Two driven rollers and two swinging arms of a film coating machine stand out from an upright steel plate, each on a shaft that is held at one end only. This part carries such a shaft's two bearings in the plate.

- Datum: the front face of the plate, which is 25 thick and has an 80 mm bore.
- Three M8 threads lie in the plate on a 100 mm circle, one of them straight above the axis. The screws' heads are 13 across.
- The bearings are 62 outside and up to 16 wide. The front one begins up to 12 in front of the datum; the rear one ends 88 behind it.
- Load: 240 N across the shaft, 185 in front, always in much the same direction. The shaft turns at up to 8 rpm or swings.
- The housing is slid over a bearing already on the shaft.
- 24 a year.

The shaft overhangs, so its front bearing carries more than the film's pull. The bearings' middles are 84 mm apart and the load acts 181 in front of the first: 240 x (181 + 84) / 84 = 760 N.

One turned piece of C45 holds both bearings, which keeps their seats in line. A barrel just under 80 mm centres it in the plate, and a flange 118 across and 12 thick squares it against the front face. The flange leaves room for the screw heads outside the barrel. The overhang puts at most about 410 N on the top screw: 240 x 185 / 109, tipping about the flange's lower edge.

Both seats are 16 deep and 62.03 in diameter. The outer rings stand still under a steady load, so they may slip in by hand, as assembly needs. Between the seats the bore narrows to 55, which gives each ring a shoulder 3.5 high. About 9 mm of wall remains around the bearings.

The part in build123d (millimetres):

```python
"""Bearing housing.

The plate's front face, the brief's datum, lies at y = WALL; y runs to the rear along the shaft's axis, and z up.
"""

import math
from build123d import *

WALL = 465
SEAT = 62
RING_W = 16
SLIP = 0.04
HOUSING_FIT = 0.03
RING_BORE = 55
HOUSING_D, HOUSING_L, HOUSING_0 = 80, 100, WALL - 12
HOUSING_1 = HOUSING_0 + HOUSING_L
HOUSING_SCREWS = [(50 * math.sin(math.radians(a)), 50 * math.cos(math.radians(a))) for a in (0, 120, 240)]
X = Vector(1, 0, 0)
Y = Vector(0, 1, 0)
CUT = Mode.SUBTRACT


def discs(spots, d):
    with BuildSketch(mode=Mode.PRIVATE) as sketch:
        with Locations(*spots):
            Circle(d / 2)
    return sketch.sketch


def outline(corners):
    """A polygon through (u, v), or (u, v, radius) where the corner is round."""
    points = [corner[:2] for corner in corners]
    if sum(a[0] * b[1] - a[1] * b[0] for a, b in zip(points, points[1:] + points[:1])) < 0:
        points.reverse()
    with BuildSketch(mode=Mode.PRIVATE) as sketch:
        Polygon(*points, align=None)
        for u, v, radius in (corner for corner in corners if len(corner) == 3):
            fillet(sketch.vertices().sort_by_distance((u, v, 0))[0], radius)
    return sketch.sketch


def across(axis):
    return Plane.YZ if axis == X else Plane.XZ if axis == Y else Plane.XY


def prism(axis, sketch, start, end, mode=Mode.ADD):
    """Extrudes a sketch along an axis."""
    extrude(sketch.moved(Pos(axis * min(start, end)) * across(axis).location), abs(end - start), dir=axis, mode=mode)


def holes(axis, spots, d, start, end):
    prism(axis, discs(spots, d), start, end, CUT)


def turned(axis, corners, mode=Mode.ADD):
    """Revolves the half section (diameter, station) or (diameter, station, radius) about an axis."""
    radial = Y if axis == X else X
    section = outline([(d / 2, *rest) for d, *rest in corners])
    revolve(section.moved(Plane((0, 0, 0), radial, radial.cross(axis)).location), Axis((0, 0, 0), axis), mode=mode)


def stepped(axis, start, steps, edge=0.5):
    """A shaft from start through rising steps of (diameter, end), chamfered at both ends."""
    corners, at = [], start
    for d, end in steps:
        corners += [(d, at), (d, end)]
        at = end
    first, last = steps[0][0], steps[-1][0]
    turned(axis, [(0, start), (first - 2 * edge, start), (first, start + edge), *corners[1:-1], (last, at - edge), (last - 2 * edge, at), (0, at)])


def bearing_seats(front, rear, seat):
    """Seats for two bearings 62 outside and up to 16 wide, which bear on the shoulders between them."""
    first, second = front + RING_W, rear - RING_W
    return [(0, front), (seat + 1, front), (seat, front + 0.5), (seat, first), (RING_BORE, first),
            (RING_BORE, second), (seat, second), (seat, rear - 0.5), (seat + 1, rear), (0, rear)]


with BuildPart() as housing:
    stepped(Y, HOUSING_0, [(118, WALL), (HOUSING_D - SLIP, HOUSING_1)], 1)
    turned(Y, bearing_seats(HOUSING_0, HOUSING_1, SEAT + HOUSING_FIT), CUT)
    holes(Y, HOUSING_SCREWS, 9, HOUSING_0, WALL)

result = housing.part
```
